This is the housing of a 28 mm square servo motor, 35 mm long between flange and rear bracket. Datums are its front face and the shaft axis, with angles seen from the rear and the plugs at 90°. It holds a wound stator: core 26 mm across with 24.8 mm flats, from 5.3 to 26.8 mm, bore 13.6 mm, wiring to 32.1 mm. A 17.96 mm spigot enters the front and a 23.96 mm one the rear, each 1.4 mm long; screw heads inside the rear one reach 1.6 mm in. The flange has a 2.1 mm clocking hole on a 24 mm circle at 315°. M2 tie screws pass at 135° and 315° on a 32 mm circle; 4.5 mm mounting screw heads sit at 45° and 225° on a 33 mm circle. The core's earth link, 0.4 mm thick, ends in a 4.2 mm eye round the 135° tie screw, flush with the front face and bare, so that the flange bears on it. An 11.2 × 5.6 mm power receptacle, 27.9 mm back and 3.7 mm left, starts 16.2 mm above the axis, amid four M1.6 plug screws at 15.2 × 8.6 mm. It passes 10 W of heat and 0.19 N m; 20,000 are needed a year.

I mould the housing straight round the stator in a polyester grade of bakelite. A thermoset stays firm at winding temperature, fills the space round the end turns and gives the heat a path without air gaps.

The outside tapers from 28 to 27.4 mm, half a degree a side, and leaves about 1.4 mm over the core's flats. Two corners are open channels, 5.1 mm wide at the front, for the mounting screws' heads. The tie screws' long holes are cored from both ends, 2.7 mm in front and 2.4 mm behind, and meet at a 2.24 mm waist.

A pad on top, formed by a slide, surrounds the receptacle and holds the plug screws' inserts. Its raised field, 0.2 mm high, is the plug's sealing face.

Moulding alone won't centre a rotor, so the 18 mm front recess and the 24 mm rear one are bored true to the stator. The rear recess is 1.9 mm deep and clears the screw heads by 0.3 mm. A 2 mm peg on the front face clocks the flange.

The model, in build123d:

```python
"""Body. z = 0 is its front face and z runs rearward; y is up, and x is to the right as seen from the rear.

A name that ends in _AT is a station from the motor's mounting face, which lies BODY_AT (4 mm) in front of the body's front face.
"""

import functools
import math
from build123d import *

FRAME = 28
FLANGE_T = 4
CORNER_R = 2
MOUNT_ANGLES = (45, 225)
TIE_PCD, TIE_ANGLES = 32, (135, 315)  # two M2 tie screws, on the diagonal that has no mounting screws
SPIGOT_D = 18
DOWEL_PCD = 24
DOWEL_D = 2
DOWEL_H = 1
EDGE = 0.3  # lead-in chamfers
HOLE_CHAMFER = 0.2
BODY_AT, BODY_L = FLANGE_T, 35
BODY_REAR = 27.4  # across the flats at the bracket: half a degree of draft
RELIEF_FRONT, RELIEF_REAR = (33.4, 2.55), (33.6, 2.25)  # channels for the mounting screws' heads: circle of centres, radius
LIP_R, SEAM = 0.3, 0.25  # the seam is the broken edge behind the flange
TIE_HOLE_D, TIE_WAIST_L = (2.7, 2.24, 2.4), 26  # front, waist and rear: cored from both ends
FRONT_RECESS_H, REAR_RECESS_H = 1.6, 1.9
PAD_AT, PAD_L, PAD_TOP, PAD_EDGE = 25, 13.8, 16, 6.4  # the pad is flush with one side and ends at PAD_EDGE
FIELD_INSET, FIELD_H = 0.7, 0.2  # the plug's sealing face
FIELD_KEY = (5.4, 0.5)
POWER_KEY, POWER_KEY_AT = (3, 0.8), 27.9  # a low step in front of the receptacle
POWER_X, POWER_AT = -3.7, PAD_AT + PAD_L / 2
INSERT_D, INSERT_L, INSERT_PITCH = 2.6, 2.5, (15.2, 8.6)  # M1.6 plug screws
SLOTS, FIRST_TOOTH = 12, 15
CORE_D, CORE_FLATS, BORE_D = 26, 24.8, 13.6  # the four flats key the core in the body, and leave it a wall
SHEET_T, SHEETS = 0.5, 43
CORE_AT, CORE_L = 9.3, SHEETS * SHEET_T
TOOTH_W, TOOTH_NECK, TOOTH_ROOT = 1.7, 7.25, 11.1  # the tooth runs from its tip's shoulders to the yoke
SLOT_MOUTH = 0.9
NOTCH_W, NOTCH_FLOOR, NOTCH_ANGLES = 1.2, 12.2, (45, 225)  # align the stack, and take the insulators' legs
LEG_L = 1.5
LINER_T, LINER_LAP = 0.15, 1  # the liner runs on past each end of the core, through the insulator's plate
SLOT_L = CORE_L + 2 * LINER_LAP
SADDLE_H, SADDLE_R = 0.5, 0.4  # carries the end turns over the liners' edges
WALL_H, INSULATOR_H, BUTTRESS = 2.3, 4, (1.2, 1.2)  # wall and tip guards; the buttresses back the end turns and bear the board, with room for the resin under it
COIL_SPAN = (TOOTH_NECK + LINER_T, TOOTH_ROOT - LINER_T)
COIL_BUILD = 1.2  # four layers at the yoke; toward the tip the coil tapers with the slot
TERMINAL_D, TERMINAL_OUT, TERMINAL_SIDE, TERMINAL_FOOT = 0.5, 11.6, 1.4, 0.6  # two a tooth; the needle wraps the coil's ends round them
LEAD_D, WRAP_D, WRAP_H = 0.3, 1.1, 0.6
RING_OD = 25.2
RING_ID = 15.6
RING_T = 0.8
RING_AT = CORE_AT + CORE_L + INSULATOR_H
RING_TAB = [(1, 10), (1, 14.4), (-8, 14.4), (-8, 12.1), (-11.2, 8.9), (-9, 6.7)]
PIN_D, PIN_PITCH, PIN_BEND_R, PIN_POINT = 0.5, 2, 1.2, 0.1  # for the 3 A crimp sockets of 2 mm pitch connectors; W, V, U and earth
PIN_FOOT_Y, PIN_TIP_Y, PIN_PROUD, PIN_PLAY = 13.2, 19.4, 0.5, 0.05
EARTH_ANGLE, EARTH_FLAT = TIE_ANGLES[0], 12.9  # the earth link runs from its eye round that tie screw, along a flat of the core, to the board
EARTH_T = 0.4
EARTH_W = 1
EARTH_EYE_D = 4.2
GLUE = 0.02
REGISTER_D = 24
SHELL_WALL, SHELL_R, SHELL_DRAFT, KEY_W = 0.9, 1.1, 0.6, 0.9
POWER_SHELL, POWER_SHELL_H, POWER_BASE_T = (11.2, 5.6), 4, 1.4
ON_BASE = (Align.CENTER, Align.CENTER, Align.MIN)
HANGING = (Align.CENTER, Align.CENTER, Align.MAX)
UPRIGHT = Rot(-90, 0, 0)  # stands a piece on the motor's top
FLIPPED = Rot(180, 0, 0)
TOOTH_PITCH = 360 / SLOTS
FIELD_TOP = PAD_TOP + FIELD_H
PIN_XS = [POWER_X + PIN_PITCH * (1.5 - k) for k in range(4)]


def polar(radius, angle):
    return radius * math.cos(math.radians(angle)), radius * math.sin(math.radians(angle))


def turned(point, angle):
    return polar(math.hypot(*point), math.degrees(math.atan2(point[1], point[0])) + angle)


def on_circle(diameter, angles):
    return [polar(diameter / 2, angle) for angle in angles]


def corners(pitch):
    return [(i * pitch[0] / 2, j * pitch[1] / 2) for i, j in ((1, 1), (-1, 1), (-1, -1), (1, -1))]


def grown(size, by):
    return size[0] + 2 * by, size[1] + 2 * by


def half_section(points):
    """The section of a round piece, from (diameter, z) pairs."""
    with BuildSketch(Plane.XZ) as section:
        Polygon(*[(d / 2, z) for d, z in points], align=None)
    return section.sketch


TOOTH_ANGLES = [FIRST_TOOTH + k * TOOTH_PITCH for k in range(SLOTS)]
SLOT_ANGLES = [angle + TOOTH_PITCH / 2 for angle in TOOTH_ANGLES]
TIE_HOLES = on_circle(TIE_PCD, TIE_ANGLES)
DOWEL_SPOT = polar(DOWEL_PCD / 2, TIE_ANGLES[1])
TERMINALS = [[turned((TERMINAL_OUT, side * TERMINAL_SIDE), angle) for side in (-1, 1)] for angle in TOOTH_ANGLES]
TERMINAL_SPOTS = [spot for pair in TERMINALS for spot in pair]


def frame_section(across, relief, z):
    """The square section with a channel in each corner behind a mounting hole."""
    with BuildSketch(Plane.XY.offset(z)) as section:
        RectangleRounded(across, across, CORNER_R)
        with Locations(*on_circle(relief[0], MOUNT_ANGLES)):
            Circle(relief[1], mode=Mode.SUBTRACT)
        fillet([v for v in section.vertices() if v.X * v.Y > 0 and max(abs(v.X), abs(v.Y)) > across / 2 - 0.01], LIP_R)
    return section.sketch


def pin_places():
    return [Pos(x, PIN_FOOT_Y, POWER_AT) for x in PIN_XS]


def insert_places():
    return [Pos(POWER_X + x, FIELD_TOP, POWER_AT + z) * UPRIGHT for x, z in corners(INSERT_PITCH)]


POWER_PLACE = Pos(POWER_X, FIELD_TOP, POWER_AT) * UPRIGHT
EARTH_PLACE = Pos(*TIE_HOLES[0], BODY_AT + EARTH_T) * Rot(0, 0, EARTH_ANGLE) * FLIPPED


@functools.cache
def moulded_in():
    """All that stands in the body's mould, with its solder and sealant, in the body's coordinates. The resin buries the end turns and both ends of the full slots."""
    with BuildPart() as stator:
        extrude(Pos(0, 0, CORE_AT - LINER_LAP) * core_outline(), SLOT_L)  # core, liners, coil sides and wedges; the resin that soaks in between the wires is not drawn
        extrude(Pos(0, 0, CORE_AT - WALL_H) * lined_outline(), CORE_L + 2 * WALL_H)  # insulators
        for z in (CORE_AT - WALL_H - LINER_LAP - SADDLE_H, CORE_AT + CORE_L + LINER_LAP + SADDLE_H):
            extrude(Pos(0, 0, z) * coil_beds(), WALL_H, mode=Mode.SUBTRACT)
        extrude(Pos(0, 0, CORE_AT - INSULATOR_H) * buttresses(), CORE_L + 2 * INSULATOR_H)
        extrude(Pos(0, 0, CORE_AT + LEG_L) * notches(), CORE_L - 2 * LEG_L, mode=Mode.SUBTRACT)
        add([Pos(0, 0, CORE_AT) * Rot(0, 0, angle) * make_coil() for angle in TOOTH_ANGLES])
        extrude(Pos(0, 0, RING_AT) * ring_outline(), RING_T)
        add([Pos(*spot, TERMINAL_AT) * make_terminal_pin() for spot in TERMINAL_SPOTS])
        with Locations(*[(*spot, CORE_AT + CORE_L + WALL_H) for spot in TERMINAL_SPOTS]):
            Cylinder((TERMINAL_D + LEAD_D) / 2, WRAP_H, align=ON_BASE)
        add([EARTH_PLACE * make_earth_link(), POWER_PLACE * make_power_receptacle(), *[place * make_power_pin() for place in pin_places()]])
        with Locations(*[Pos(x, FIELD_TOP, POWER_AT) * UPRIGHT for x in PIN_XS]):
            Cylinder(PIN_D, POWER_BASE_T, align=HANGING)
        with Locations(*insert_places()):
            Cylinder(INSERT_D / 2, INSERT_L, align=HANGING)
    return Pos(0, 0, -BODY_AT) * stator.part


def body_form():
    """The body with nothing moulded in."""
    pad_front, pad_rear = PAD_AT - BODY_AT, PAD_AT - BODY_AT + PAD_L
    side = lambda z: -(FRAME + (BODY_REAR - FRAME) * (z - SEAM) / (BODY_L - SEAM)) / 2
    top = Plane(origin=(0, PAD_TOP, 0), x_dir=(-1, 0, 0), z_dir=(0, 1, 0))
    field = (PAD_EDGE - side(pad_rear) - 2 * FIELD_INSET, PAD_L - 2 * FIELD_INSET)
    with BuildPart() as body:
        loft([frame_section(FRAME - 2 * SEAM, RELIEF_FRONT, 0), frame_section(FRAME, RELIEF_FRONT, SEAM), frame_section(BODY_REAR, RELIEF_REAR, BODY_L)], ruled=True)
        with BuildSketch(top):
            Polygon((-PAD_EDGE, pad_front), (-side(pad_front), pad_front), (-side(pad_rear), pad_rear), (-PAD_EDGE, pad_rear), align=None)
        extrude(amount=BODY_REAR / 2 - CORNER_R - PAD_TOP - 1)
        chamfer(body.faces().sort_by(Axis.Y)[-1].edges(), HOLE_CHAMFER)
        with BuildSketch(top):
            with Locations((-POWER_X, POWER_AT - BODY_AT)):
                RectangleRounded(*field, FIELD_INSET)
            with Locations((-POWER_X, pad_front + FIELD_INSET)):
                Rectangle(FIELD_KEY[0], 2 * FIELD_KEY[1] - HOLE_CHAMFER)
        extrude(amount=FIELD_H)
        with BuildSketch(top.offset(FIELD_H)):
            with Locations((-POWER_X, POWER_KEY_AT - BODY_AT)):
                Rectangle(*POWER_KEY)
        extrude(amount=FIELD_H)
        with Locations(DOWEL_SPOT):
            Cylinder(DOWEL_D / 2, DOWEL_H, align=HANGING)
        chamfer(body.faces().sort_by(Axis.Z)[0].edges(), EDGE)
        revolve(half_section([(0, 0), (SPIGOT_D + 2 * EDGE, 0), (SPIGOT_D, EDGE), (SPIGOT_D, FRONT_RECESS_H), (BORE_D, FRONT_RECESS_H),
                              (BORE_D, BODY_L - REAR_RECESS_H), (REGISTER_D, BODY_L - REAR_RECESS_H), (REGISTER_D, BODY_L - EDGE),
                              (REGISTER_D + 2 * EDGE, BODY_L), (0, BODY_L)]), Axis.Z, mode=Mode.SUBTRACT)
        for hole in TIE_HOLES:
            revolve(Pos(*hole) * half_section([(0, 0), *zip(TIE_HOLE_D, (0, TIE_WAIST_L, BODY_L - 1)), (TIE_HOLE_D[2], BODY_L), (0, BODY_L)]), Axis((*hole, 0), (0, 0, 1)), mode=Mode.SUBTRACT)
    return body.part


def lane_edge(along):
    """How far from a tooth's middle the needle's lane begins."""
    half = math.radians(TOOTH_PITCH / 2)
    return (along * math.sin(half) - SLOT_MOUTH / 2) / math.cos(half)


def slot_corners(film=0):
    """The slot on +x, inside a film on its walls: from the bore along one tooth's shoulder and flank to the yoke, and back along the next tooth."""
    half = math.radians(TOOTH_PITCH / 2)
    neck, flank, root = TOOTH_NECK + film, TOOTH_W / 2 + film, TOOTH_ROOT - film
    side = [(BORE_D / 2 - SHEET_T, SLOT_MOUTH / 2), *[turned((along, -across), TOOTH_PITCH / 2) for along, across in ((neck, lane_edge(neck)), (neck, flank), (root, flank))]]
    return [*[(x, -y) for x, y in side], (root / math.cos(half), 0), *side[::-1]]


def slot_room():
    with BuildSketch() as room:
        Polygon(*slot_corners(LINER_T), align=None)
    return room.sketch


def core_outline():
    with BuildSketch() as outline:
        Circle(CORE_D / 2)
        Rectangle(CORE_FLATS, CORE_FLATS, mode=Mode.INTERSECT)
        Rectangle(2 * EARTH_FLAT, 2 * CORE_D, rotation=EARTH_ANGLE, mode=Mode.INTERSECT)
        Circle(BORE_D / 2, mode=Mode.SUBTRACT)
    return outline.sketch


def notches(play=0):
    with BuildSketch() as pair:
        with PolarLocations(NOTCH_FLOOR + play / 2, len(NOTCH_ANGLES), NOTCH_ANGLES[0]):
            Rectangle(NOTCH_W, NOTCH_W - play, align=(Align.MIN, Align.CENTER))
    return pair.sketch


COIL_WINDOW = (TOOTH_W + 2 * LINER_T, SLOT_L + 2 * SADDLE_H)
TERMINAL_AT = CORE_AT + CORE_L + TERMINAL_FOOT


def lined_outline():
    with BuildSketch() as outline:
        add(core_outline())
        with PolarLocations(0, SLOTS, SLOT_ANGLES[0]):
            add(slot_room(), mode=Mode.SUBTRACT)
            Rectangle(TOOTH_ROOT + 2 * LINER_T, SLOT_MOUTH, align=(Align.MIN, Align.CENTER), mode=Mode.SUBTRACT)  # leads the wedge in
    return outline.sketch


def coil_beds():
    with BuildSketch() as beds:
        with PolarLocations(COIL_SPAN[0], SLOTS, FIRST_TOOTH):
            Rectangle(COIL_SPAN[1] - COIL_SPAN[0], COIL_WINDOW[0] + 2 * LINER_T, align=(Align.MIN, Align.CENTER))
    return beds.sketch


def buttresses():
    with BuildSketch() as blocks:
        with PolarLocations(COIL_SPAN[1], SLOTS, FIRST_TOOTH):
            Rectangle(*BUTTRESS, align=(Align.MIN, Align.CENTER))
    return blocks.sketch


@functools.cache
def make_terminal_pin():
    with BuildPart() as pin:
        Cylinder(TERMINAL_D / 2, RING_AT + RING_T + PIN_PROUD - TERMINAL_AT, align=ON_BASE)
        chamfer(pin.edges().sort_by(Axis.Z)[-1], PIN_POINT)
    return pin.part


@functools.cache
def make_coil():
    """Round the tooth on +x, with both ends led to their wraps; z = 0 is the core's front face."""
    (tip, root), flank, wall = COIL_SPAN, COIL_WINDOW[0] / 2, CORE_L + WALL_H
    terminals = [(TERMINAL_OUT, side * TERMINAL_SIDE, wall) for side in (-1, 1)]
    with BuildSketch(Plane.YZ.offset(tip)) as window:
        with Locations((0, CORE_L / 2)):
            RectangleRounded(*COIL_WINDOW, SADDLE_R)
    with BuildPart() as coil:
        with BuildSketch(Plane.XY.offset(SADDLE_R - SADDLE_H - LINER_LAP)):
            Polygon((tip, flank), (root, flank), (root, lane_edge(root)), (tip, lane_edge(tip)), align=None)
            Rectangle(2 * root, 2 * (flank + COIL_BUILD), mode=Mode.INTERSECT)
        sweep(path=window.sketch.wire())
        with Locations(*terminals):
            Cylinder(WRAP_D / 2, WRAP_H, align=ON_BASE)
            with Locations(Location((0, 0, WRAP_H / 2), (0, 90, 0))):
                Cylinder(LEAD_D / 2, WRAP_D, align=HANGING)
            Cylinder(TERMINAL_D / 2 + GLUE, WRAP_H, align=ON_BASE, mode=Mode.SUBTRACT)
    return coil.part


def ring_outline():
    with BuildSketch() as outline:
        Circle(RING_OD / 2)
        Polygon(*RING_TAB, align=None)
        Circle(RING_ID / 2, mode=Mode.SUBTRACT)
        fillet([v for v in outline.vertices() if abs(v.Y) > 1], 0.5)
    return outline.sketch


PIN_LEG, PIN_FOOT = PIN_TIP_Y - PIN_FOOT_Y, RING_AT + RING_T + PIN_PROUD - POWER_AT


@functools.cache
def make_power_pin():
    with BuildPart() as pin:
        with BuildLine():
            FilletPolyline((0, PIN_LEG, 0), (0, 0, 0), (0, 0, PIN_FOOT), radius=PIN_BEND_R)
        with BuildSketch(Plane.XZ.offset(-PIN_LEG)):
            Circle(PIN_D / 2)
        sweep()
        chamfer(pin.faces().sort_by(Axis.Y)[-1].edges(), PIN_POINT)
    return pin.part


EARTH_REACH, EARTH_L = TIE_PCD / 2 - EARTH_FLAT, RING_AT + RING_T + PIN_PROUD - BODY_AT


@functools.cache
def make_earth_link():
    """An eye round the tie screw at the origin, and a tail that is bent along the core."""
    with BuildPart() as link:
        with BuildSketch(Plane.XZ) as side:
            Polygon((0, 0), (0, EARTH_T), (-EARTH_REACH, EARTH_T), (-EARTH_REACH, EARTH_T - EARTH_L), (EARTH_T - EARTH_REACH, EARTH_T - EARTH_L), (EARTH_T - EARTH_REACH, 0), align=None)
            fillet(side.vertices().sort_by_distance((-EARTH_REACH, EARTH_T, 0))[0], 2 * EARTH_T)
            fillet(side.vertices().sort_by_distance((EARTH_T - EARTH_REACH, 0, 0))[0], EARTH_T)
        extrude(amount=EARTH_W / 2, both=True)
        Cylinder(EARTH_EYE_D / 2, EARTH_T, align=ON_BASE)
        fillet(link.edges().filter_by(Axis.Z).filter_by_position(Axis.X, -EARTH_EYE_D / 2, 0), EDGE)
        Hole(TIE_HOLE_D[0] / 2)
    return link.part


def shroud(size, height):
    """The wall round a receptacle's pins, with a key so that the plug goes in one way only."""
    with BuildPart() as wall:
        with BuildSketch():
            RectangleRounded(*size, SHELL_R)
        extrude(amount=height, taper=SHELL_DRAFT)
        with BuildSketch(Plane.XY.offset(height)):
            RectangleRounded(*grown(size, -SHELL_WALL), SHELL_R / 2)
        extrude(amount=-height, taper=SHELL_DRAFT, mode=Mode.SUBTRACT)
        with BuildSketch():
            with Locations((size[0] / 5, size[1] / 2 - SHELL_WALL)):
                Rectangle(KEY_W, SHELL_WALL + 0.2)
        extrude(amount=height - 1, taper=SHELL_DRAFT)
    return wall.part


@functools.cache
def make_power_receptacle():
    """z = 0 is level with the pad; the base below it is moulded in."""
    with BuildPart() as receptacle:
        with BuildSketch():
            RectangleRounded(*POWER_SHELL, SHELL_R)
        extrude(amount=-POWER_BASE_T)
        add(shroud(POWER_SHELL, POWER_SHELL_H))
        with Locations(*[(x - POWER_X, 0) for x in PIN_XS]):
            Hole((PIN_D + PIN_PLAY) / 2)
    return receptacle.part


with BuildPart() as body:
    add(body_form())
    add(moulded_in(), mode=Mode.SUBTRACT)

result = body.part
```
